- Two of these close round a prosthetic upper arm's turntable. They hold its halves together and set how stiffly it turns.
- The joint: two metal rims meet face to face. Each is 53.4 mm across and 4 thick at its edge, and its back slopes at 20° down to a 49.6 neck.
- Free width from the meeting face: 8 mm one way, 8.5 the other.
- The bent forearm passes with a 68.6 mm round hollow.
- Must hold 6.6 N m about the arm's axis, from a loaded forearm held out level, and still be adjustable with a hex key.
- Need: 20 a year.

A flat band would squeeze the rims but not pull them together. I give this one a V groove with the rims' own 20° flanks. Its floor is 54 across, 0.3 clear of the rims, so only the flanks touch.

The wedge lets small screws do the work. Friction, taken as 0.15, resists the band as it is drawn in, so at 100 N a screw each flank is pressed with 2π × 100 / (2 (sin 20° + 0.15 cos 20°)) = 650 N. That holds 2.5 N m on the flank and about 1.8 more between the rims. An M3 screw has ample force left for 6.6, which takes about 155 N.

The ring is turned in 6061, 67 across and 15 wide, then milled to a half with 0.5 taken off at the split. The 1 mm gap between two halves leaves room to tighten. One end has a clearance hole and a flat seat for the head, the other an M3 thread, so one shape serves both halves.

CAD program (CadQuery, mm):

```python
"""Clamp band."""

import math
import cadquery as cq

PITCH = {2: 0.4, 2.5: 0.45, 3: 0.5, 4: 0.7, 5: 0.8, 6: 1, 8: 1.25}
CLEARANCE = {2: 2.4, 2.5: 2.9, 3: 3.4, 4: 4.5, 5: 5.5}
DRILL_POINT = 0.3  # a 118 degree point, per diameter
TABLE_D = 53.4
TABLE_NECK_D = 49.6
TABLE_T = 4
TABLE_FLANK, BAND_GROOVE_D = 20, 54  # the band's V wedges both rims together, and its floor stays clear
BAND_D, BAND_W, BAND_GAP, BAND_SCREW_R, BAND_SEAT = 67, 15, 1, 30.3, 5.5


def tapped(origin, m, depth):
    """A blind thread along +Y from origin; the tap drill goes 1.6 pitches further."""
    core, floor = m - PITCH[m], depth + 1.6 * PITCH[m]
    return (
        cq.Workplane("XY", origin=origin)
        .polyline([(0, 0), (m / 2, 0), (m / 2, depth), (core / 2, depth), (core / 2, floor), (0, floor + DRILL_POINT * core)])
        .close()
        .revolve(360, (0, 0, 0), (0, 1, 0))
    )


def rim_flank(d):
    """A rim's thickness at this diameter."""
    return TABLE_T + (TABLE_D - d) / 2 * math.tan(math.radians(TABLE_FLANK))


BAND_BORE_D = TABLE_NECK_D + 0.4
BAND_CHAMFER = 0.8
BAND_PROFILE = [
    (BAND_BORE_D / 2, -BAND_W / 2),
    (BAND_D / 2 - BAND_CHAMFER, -BAND_W / 2),
    (BAND_D / 2, -BAND_W / 2 + BAND_CHAMFER),
    (BAND_D / 2, BAND_W / 2 - BAND_CHAMFER),
    (BAND_D / 2 - BAND_CHAMFER, BAND_W / 2),
    (BAND_BORE_D / 2, BAND_W / 2),
    (BAND_BORE_D / 2, rim_flank(BAND_BORE_D)),
    (BAND_GROOVE_D / 2, rim_flank(BAND_GROOVE_D)),
    (BAND_GROOVE_D / 2, -rim_flank(BAND_GROOVE_D)),
    (BAND_BORE_D / 2, -rim_flank(BAND_BORE_D)),
]

split = cq.Workplane("XZ", origin=(0, BAND_GAP / 2, 0))
other_half = split.rect(2 * BAND_D, 2 * BAND_W).extrude(BAND_D)
screw_seat = (
    cq.Workplane("XZ", origin=(0, BAND_SEAT, 0))
    .center((BAND_SCREW_R + BAND_D) / 2, 0)
    .slot2D(BAND_D - BAND_SCREW_R + 6.4, 6.4)
    .extrude(-BAND_D)
)
screw_hole = split.moveTo(BAND_SCREW_R, 0).circle(CLEARANCE[3] / 2).extrude(-BAND_SEAT)

band = (
    cq.Workplane("XZ")
    .polyline(BAND_PROFILE)
    .close()
    .revolve(360, (0, 0, 0), (0, 1, 0))
    .cut(other_half)
    .cut(screw_seat)
    .cut(screw_hole)
    .cut(tapped((-BAND_SCREW_R, BAND_GAP / 2, 0), 3, 7))
)

result = band
```
